The power leads of a servo motor come up through its housing and must turn 90 degrees into a plug socket. Design the piece between. Datum: the flat land on the housing, at the centre of four M5 threads on a 46 mm square, 7.5 mm deep.

A 30 mm lead opening lies 5 mm off that centre, and an earth terminal stands 15.5 mm off it on the opposite side; both stay within 20 mm of the centre. The piece must fit in any quarter turn.

The socket's face is vertical, 35 mm from the centre, with its middle 44 mm up. The socket has a 51 mm square flange, held by M4 screws on a 45 mm square that reach 6.5 mm into your part. Its gasket has an opening of 24 x 32 mm.

Inside run four leads, 3.2 mm thick, which bend at no less than 10 mm. The piece must be earthed and sealed to IP65. The plug presses with at most about 110 N, while the latch is being closed. Yearly need: 3,000.

Because the piece must fit in any quarter turn, I keep its foot symmetrical: a 60 mm square base, 5.5 mm thick, with a nearly round room of 21 mm radius. That clears lead opening and earth terminal whichever way the socket points. An O-ring groove runs round the room, inside the screws.

Above the base stands an oval tower with a sloping back. Its walls are about 3 mm at the foot and all the way up the back, and thicker above at the sides and front. It gives the leads height to bend at their 10 mm radius before they turn into the throat. A neck of 35 x 44 mm joins it to the socket flange, which is 7 mm thick and takes the full 6.5 mm of M4 thread.

It is die-cast in A380, which also carries the earth bond through bare joint faces. The die parts through the middle. One slide forms base and tower room, another flange and throat, so the inside needs no machining. Base top and flange back lean 0.6 degrees each way from the parting for release. Only the four M4 holes are drilled and tapped.

The model, in CadQuery:

```python
"""Power elbow."""

import math
import cadquery as cq

O_DEPTH, O_WIDTH = 1.5, 2.8
DIE_DRAFT = 1.5  # degrees
FACE_DRAFT = 0.6  # degrees, where a die slides along a face
BASE, BASE_T, BASE_CORNER = 60, 5.5, 6
BASE_SCREW_PITCH = 46
TOWER_ROWS = [(4, 24, 23.9, 0), (24, 23.6, 23.4, 0), (44, 22.9, 20.2, -2.6), (66, 22, 15.6, -6.6)]  # height, half width, half depth, shift
TOWER_ROOM_ROWS = [(-1, 21.3, 21.2, 0), (24, 20.5, 20.3, 0), (44, 19.1, 16.9, -2.3), (66, 17.3, 12.1, -6)]
TOWER_HEIGHT, TOWER_CROWN_R, TOWER_EDGE = 64.5, 400, 4
ELBOW_WALL = 3
BASE_RING_D = 46
SOCKET_HEIGHT = 44
SOCKET_FACE = 35
SOCKET_FLANGE, SOCKET_FLANGE_T = 51, 7
SOCKET_SCREW_PITCH, SOCKET_EAR_R = 45, 4.5
NECK_SIZE, NECK_CENTRE = (35, 44), 41
THROAT_SIZE = (26, 34)


def tan(degrees):
    return math.tan(math.radians(degrees))


def four(x, y):
    return [(x, y), (-x, y), (-x, -y), (x, -y)]


def upright(*origin):
    return cq.Workplane("XZ", origin=origin)


def pad(width, height, radius):
    return cq.Sketch().rect(width, height).vertices().fillet(radius)


BASE_SCREWS = four(BASE_SCREW_PITCH / 2, BASE_SCREW_PITCH / 2)
SOCKET_SCREWS = four(SOCKET_SCREW_PITCH / 2, SOCKET_SCREW_PITCH / 2)


def tower(wall=0.0):
    """The elbow's round body with its sloping back; with a wall, the room inside it."""
    sections = [
        cq.Workplane("XY", origin=(0, shift, z)).ellipse(half_width, half_depth).val()
        for z, half_width, half_depth, shift in (TOWER_ROOM_ROWS if wall else TOWER_ROWS)
    ]
    crown = upright(0, BASE, TOWER_HEIGHT - TOWER_CROWN_R).circle(TOWER_CROWN_R - wall).extrude(2 * BASE)
    return (
        cq.Workplane(obj=cq.Solid.makeLoft(sections, bool(wall)))
        .intersect(crown)
        .faces(">Z")
        .edges()
        .fillet(TOWER_EDGE - wall / 2)
    )


def base_block(half=BASE):
    """All that lies under the top of the elbow's base, which falls a little to both sides for draft."""
    top = lambda x: BASE_T + (BASE_SCREW_PITCH / 2 - x) * tan(FACE_DRAFT)
    points = [(-half, -half), (half, -half), (half, top(half)), (0, top(0)), (-half, top(half))]
    return upright(0, half, 0).polyline(points).close().extrude(2 * half)


def flange_block(half=BASE):
    """All that lies in front of the back of the elbow's flange, which leans in the same way."""
    back = lambda x: SOCKET_FLANGE_T - SOCKET_FACE + (SOCKET_SCREW_PITCH / 2 - x) * tan(FACE_DRAFT)
    points = [(-half, -half), (half, -half), (half, back(half)), (0, back(0)), (-half, back(half))]
    return cq.Workplane("XY").polyline(points).close().extrude(2 * half)


def eared_square():
    """The flange between elbow and socket shell."""
    depth = SOCKET_FLANGE_T + 0.5
    plane = (0, depth - SOCKET_FACE, SOCKET_HEIGHT)
    square = upright(*plane).rect(SOCKET_FLANGE, SOCKET_FLANGE).extrude(depth, taper=DIE_DRAFT)
    ears = upright(*plane).pushPoints(SOCKET_SCREWS).circle(SOCKET_EAR_R).extrude(depth, taper=DIE_DRAFT)
    return square.union(ears)


def throat():
    """The way from the socket into the tower."""
    return (
        upright(0, -SOCKET_FACE - 1, SOCKET_HEIGHT - 1)
        .placeSketch(pad(*THROAT_SIZE, 5))
        .extrude(8 - SOCKET_FACE, taper=2)
    )


def power_elbow_casting():
    base = (
        cq.Workplane("XY", origin=(0, 0, BASE_T + 1))
        .placeSketch(pad(BASE, BASE, BASE_CORNER))
        .extrude(-BASE_T - 1, taper=DIE_DRAFT)
        .intersect(base_block())
    )
    flange = eared_square().intersect(flange_block())

    w, h, fall = NECK_SIZE[0] / 2, NECK_SIZE[1] / 2, NECK_SIZE[0] / 2 * tan(DIE_DRAFT)
    neck = (
        upright(0, -10, NECK_CENTRE)
        .polyline([(w, h - fall), (0, h), (-w, h - fall), (-w, fall - h), (0, -h), (w, fall - h)])
        .close()
        .extrude(SOCKET_FACE - 14)
        .edges("|Y and (<X or >X)")
        .fillet(4)
    )

    r = BASE_RING_D / 2
    groove = (
        cq.Workplane("XZ")
        .polyline([(r - 0.1, 0), (r, O_DEPTH), (r + O_WIDTH - 0.2, O_DEPTH), (r + O_WIDTH - 0.1, 0)])
        .close()
        .revolve(360, (0, 0, 0), (0, 1, 0))
    )
    screws = cq.Workplane("XY").pushPoints(BASE_SCREWS).circle(5.9 / 2).extrude(BASE_T + 1, taper=2)

    return (
        base.union(tower())
        .union(flange)
        .union(neck)
        .cut(tower(ELBOW_WALL))
        .cut(throat())
        .cut(groove)
        .cut(screws)
    )


socket_holes = (
    upright(0, -SOCKET_FACE, SOCKET_HEIGHT)
    .pushPoints(SOCKET_SCREWS)
    .circle(4 / 2)  # M4
    .extrude(-SOCKET_FLANGE_T - 0.3)
)

result = power_elbow_casting().cut(socket_holes)
```
